- Holds the engine's hand throttle in front of the electrical box of a mower, within reach from above.
- The throttle is a pull handle on an M10 sleeve. It seats on a level face with a flange 18 mm across and is held by a thin nut from below. The thread is 14 mm long and the nut takes 5 of it.
- The sleeve's axis is vertical, 86 mm in front of the box's wall. Take the datum on that wall, level with the throttle's seat.
- The wall is 2 mm sheet steel, flat and upright. A cable grommet's edge lies 25 mm to one side of the throttle's centre line, between 24 and 62 mm below the datum.
- Load: a hand pulls up or pushes down with 150 N.
- Rain and vibration.
- 400 a year.

An angle does this job: one leg on the wall, one level arm for the throttle. It is laser-cut from 4 mm S235, folded once, welded to the box and coated with it.

The bracket is 40 mm wide, so it stays 5 mm clear of the grommet. It must resist 150 N at 82 mm from the leg: 12,300 Nmm on 40 x 4² / 6 = 107 mm³ gives 115 MPa, about half of yield. The arm itself gives about 0.6 mm under that pull, which a hand doesn't notice. Four millimetres also leave enough of the 14 mm thread for the nut.

The leg reaches 40 mm down the wall. The wall is only 2 mm thick, so the tall leg spreads the arm's moment over it.

The free end is a half circle about the 10.5 mm hole, so no corner sticks out where the hand reaches for the handle.

The model, in FreeCAD:

```python
"""Throttle bracket. Its top lies on z = 0, with the throttle's hole at the origin."""

import math

import FreeCAD as App
import Part
from FreeCAD import Vector

BOX_FRONT = 323
THROTTLE = (237, -156, 475)
BRACKET_T, BRACKET_W = 4, 40


def bent(reach, drop, t, width):
    """A sheet folded down at x = reach, with an inner bend radius of t."""
    y = -width / 2
    x, z = reach - 2 * t, -2 * t  # centre of the bend
    inner, outer = t * math.sqrt(0.5), 2 * t * math.sqrt(0.5)

    top = Vector(0, y, 0)
    top_bend = Vector(x, y, 0)
    front_bend = Vector(reach, y, z)
    front_end = Vector(reach, y, -drop)
    back_end = Vector(reach - t, y, -drop)
    back_bend = Vector(reach - t, y, z)
    under_bend = Vector(x, y, -t)
    under = Vector(0, y, -t)

    section = Part.Wire([
        Part.LineSegment(top, top_bend).toShape(),
        Part.Arc(top_bend, Vector(x + outer, y, z + outer), front_bend).toShape(),
        Part.LineSegment(front_bend, front_end).toShape(),
        Part.LineSegment(front_end, back_end).toShape(),
        Part.LineSegment(back_end, back_bend).toShape(),
        Part.Arc(back_bend, Vector(x + inner, y, z + inner), under_bend).toShape(),
        Part.LineSegment(under_bend, under).toShape(),
        Part.LineSegment(under, top).toShape(),
    ])
    return Part.Face(section).extrude(Vector(0, width, 0))


reach = BOX_FRONT - THROTTLE[0]
bracket = bent(reach, BRACKET_W, BRACKET_T, BRACKET_W)
bracket = bracket.fuse(Part.makeCylinder(BRACKET_W / 2, BRACKET_T, Vector(0, 0, -BRACKET_T))).removeSplitter()
bracket = bracket.cut(Part.makeCylinder(5.25, BRACKET_T + 2, Vector(0, 0, -BRACKET_T - 1)))

result = bracket
Part.show(result)
```
